- The glowing green window of a light bar in the front of a steel cover. It hides the LEDs behind and keeps water out.
- Datum: the middle of the opening, which is 572 mm wide and 29 mm high, in a flat skirt 710 mm wide.
- A metal channel, 42 mm high over its edges, holds the part against the skirt's back. Its edges stop 3 mm from the skirt.
- Two steel spacers, 7.1 mm across, pass through 301 mm either side and bear on the skirt. They carry all the screw force.
- A bead of silicone seals the edge.
- From −20 to 60 °C, fitted at about 20 °C; sun, rain and vibration.
- 200 a year.

The window must scatter light, stand sunlight and never be squeezed by the screws. Opal green acrylic does the first two and needs no paint. It is laser-cut from 3 mm sheet; 200 a year don't pay for a mould.

The plate alone fills a 3 mm gap under the channel's edges and leaves no room for the silicone. Cast sheet sold as 3 mm can be up to 3.7 mm thick, and the screws would then squeeze it through the channel. So I ask the channel's designer to make its edges 2 mm lower and keep the spacers' length, so that the edges stop 5 mm from the skirt. The plate stays as it is, but must not be fitted under the higher edges. That leaves 2 mm for the bead, and still 1.3 mm with the thickest sheet. A bead that thick stretches by about 14% when the plate's ends slide 0.7 mm in heat or frost, which silicone bears; one of 0.3 mm, all that a 4 mm gap would leave, would tear. The bead must run round the opening, inside the slots, or water gets in through them.

The plate is 624 × 42 mm. It laps the opening by 26 mm at each end and 6.5 mm above and below, which gives the silicone a seat and puts its long edges under the channel.

Acrylic grows about 0.06 mm per metre and degree more than steel. Over the 602 mm between the spacers and 40 degrees either way that is 1.4 mm, or 0.7 mm at each end. Round holes would crack, so I cut slots of 11 × 7.6 mm, which leave 1.95 mm each way along the bar and 0.25 mm up and down. The corners have a 3 mm radius against chipping.

The part in FreeCAD (millimetres):

```python
"""Diffuser. The light bar's spacers pass through its slots and bear on the skirt, so the screws don't squeeze it, and it can grow and shrink."""

import FreeCAD as App
import Part
from FreeCAD import Vector

LIGHT_SCREW_X = 301
DIFFUSER = (624, 42, 3)
DIFFUSER_SLOT = (11, 7.6)


def grid(dx, dy):
    """Two or four places about the origin."""
    return sorted({(i * dx / 2 + 0.0, j * dy / 2 + 0.0) for i in (-1, 1) for j in (-1, 1)})


def slot(length, width, height):
    """A slot along x, centred on the origin, standing on z = 0."""
    r = width / 2
    c = length / 2 - r
    wire = Part.Wire([
        Part.LineSegment(Vector(-c, -r, 0), Vector(c, -r, 0)).toShape(),
        Part.Arc(Vector(c, -r, 0), Vector(c + r, 0, 0), Vector(c, r, 0)).toShape(),
        Part.LineSegment(Vector(c, r, 0), Vector(-c, r, 0)).toShape(),
        Part.Arc(Vector(-c, r, 0), Vector(-c - r, 0, 0), Vector(-c, -r, 0)).toShape(),
    ])
    return Part.Face(wire).extrude(Vector(0, 0, height))


diffuser = Part.makeBox(*DIFFUSER, Vector(-DIFFUSER[0] / 2, -DIFFUSER[1] / 2, 0))
corners = [e for e in diffuser.Edges if abs(e.CenterOfMass.z - DIFFUSER[2] / 2) < 1e-6]
diffuser = diffuser.makeFillet(3, corners)

for x, y in grid(2 * LIGHT_SCREW_X, 0):
    diffuser = diffuser.cut(slot(*DIFFUSER_SLOT, DIFFUSER[2]).translated(Vector(x, y, 0)))

result = diffuser
Part.show(result)
```
